The head of a wafer aligner is open underneath, with boards and wiring above. This part closes it, facing the wafer from about 10 mm away. Datum: the body's front left outer corner.

- It hangs under a flat plate with M3 threads at x 7, y 28, 135 and 246, and at x 147, y 84, 165 and 246.
- Round it stands a painted hood, inner faces at x 1.5 and 152.5, y 1.5 and 252.5. The front right corner is cut at 55 degrees from (108,0), outside. The hood's rim lies 3 mm below the plate, and nothing may hang lower.
- A neck cover passes through at x 13.5 to 100.5, back to y 22. It can bow out 0.4 mm.
- Light comes down 8 mm wide, 82 long, centred on (57,70).
- It carries only itself. 300 a year.

With no load but its own weight, a flat sheet does: 5052, 2 mm, laser-cut and painted, with no bends. Its underside then lies 1 mm inside the hood's rim.

The thickness comes from the screws. Their heads must not hang into the wafer's space, so they are countersunk from below. An M3 countersink over a 4 mm hole is 1.4 mm deep and leaves a 0.6 mm land in the sheet; in 1 mm sheet it would break through.

The edge keeps 1 mm from the hood all round, so the hood can be lifted off without rubbing the paint. Round the neck cover the notch leaves 0.8 mm, twice what that cover can bow. The slot for the light is cut to its 8 by 82 mm and no wider, since everything else here should stay closed.

CAD program (build123d, mm):

```python
"""Head liner."""

import math
from build123d import *

WIDTH, LENGTH = 154, 254
FRONT, CUT_ANGLE = 108, 55  # width of the end face, and the angle of the cut corner to it
SHEET = 2
AXIS_X, AXIS_Y = 57, 195  # the chuck, on the neck's centre line
CLEAR = {2: 2.4, 3: 3.4, 4: 4.5, 5: 5.5, 6: 6.6}
FLAT_HEAD = {3: (6.72, 2), 4: (8.96, 2.5)}  # ISO 10642: head, key
SHEET_HOLE = 4  # under an M3 countersink in sheet, so that a land is left


def plan(inset, front_r, back_r, width=WIDTH, play=0):
    """The five corners (x, y, radius) of the body's plan, set in from its skin; the end face and the cut corner lie further in by the play."""
    fore = inset + play
    front = FRONT - fore * math.tan(math.radians(CUT_ANGLE / 2))
    side = fore + (width - inset - front) * math.tan(math.radians(CUT_ANGLE))
    return [(inset, fore, front_r), (front, fore, front_r), (width - inset, side, front_r), (width - inset, LENGTH - inset, back_r), (inset, LENGTH - inset, back_r)]


def rectangle(x0, y0, x1, y1, r):
    return [(x0, y0, r), (x1, y0, r), (x1, y1, r), (x0, y1, r)]


UP = (0, 0, 1)
DOWN = (0, 0, -1)
NECK_W, NECK_DEPTH, NECK_R = 83, 18, 3  # the inside of the neck's cover
NECK_X0, NECK_X1, NECK_BACK = AXIS_X - NECK_W / 2, AXIS_X + NECK_W / 2, SHEET + NECK_DEPTH
NOTCH_GAP = 0.8


def neck_notch(y):
    """Four corners that lead an outline round the neck cover."""
    x0, x1, back, r = NECK_X0 - SHEET - NOTCH_GAP, NECK_X1 + SHEET + NOTCH_GAP, NECK_BACK + SHEET + NOTCH_GAP, NECK_R + SHEET + NOTCH_GAP
    return [(x0, y, 0), (x0, back, r), (x1, back, r), (x1, y, 0)]


HOOD_T = 1.5
HOOD_PLAY = 1
LINER_R, LINER_EDGE = 5, 7
LINER_PLAN = plan(HOOD_T + HOOD_PLAY, LINER_R, LINER_R)
LINER_OUTLINE = [LINER_PLAN[0], *neck_notch(LINER_PLAN[0][1]), *LINER_PLAN[1:]]
LINER_SCREWS = [(LINER_EDGE, y) for y in (28, 135, 246)] + [(WIDTH - LINER_EDGE, y) for y in (84, 165, 246)]
WAFER_RADII = (150, 100)
OPTIC_Y = AXIS_Y - sum(WAFER_RADII) / 2
LIGHT_L = 82
LIGHT_SLOT = rectangle(AXIS_X - 4, OPTIC_Y - LIGHT_L / 2, AXIS_X + 4, OPTIC_Y + LIGHT_L / 2, 3.5)
UNDER = (Align.CENTER, Align.CENTER, Align.MAX)


def outline(corners):
    """A face through corners (x, y, radius)."""
    with BuildSketch() as sketch:
        Polygon(*[c[:2] for c in corners], align=None)
        for x, y, r in corners:
            if r:
                fillet(sketch.vertices().sort_by_distance((x, y, 0))[0], r)
    return sketch.sketch


def slab(corners, z0, z1, mode=Mode.ADD):
    extrude(Pos(0, 0, z0) * outline(corners), z1 - z0, dir=UP, mode=mode)


def facing(point, way):
    return Plane(point, z_dir=way).location


def from_below(points, z=0):
    return [facing((x, y, z), DOWN) for x, y in points]


def drill(places, d, depth):
    with Locations(*places):
        Cylinder(d / 2, depth, align=UNDER, mode=Mode.SUBTRACT)


def countersink(places, size, depth, hole=None):
    head, hole = FLAT_HEAD[size][0], hole or CLEAR[size]
    drill(places, hole, depth)
    with Locations(*places):
        Cone(hole / 2, head / 2, (head - hole) / 2, align=UNDER, mode=Mode.SUBTRACT)


with BuildPart() as liner:
    slab(LINER_OUTLINE, 0, SHEET)
    slab(LIGHT_SLOT, 0, SHEET, Mode.SUBTRACT)
    countersink(from_below(LINER_SCREWS), 3, SHEET, SHEET_HOLE)

result = liner.part
```
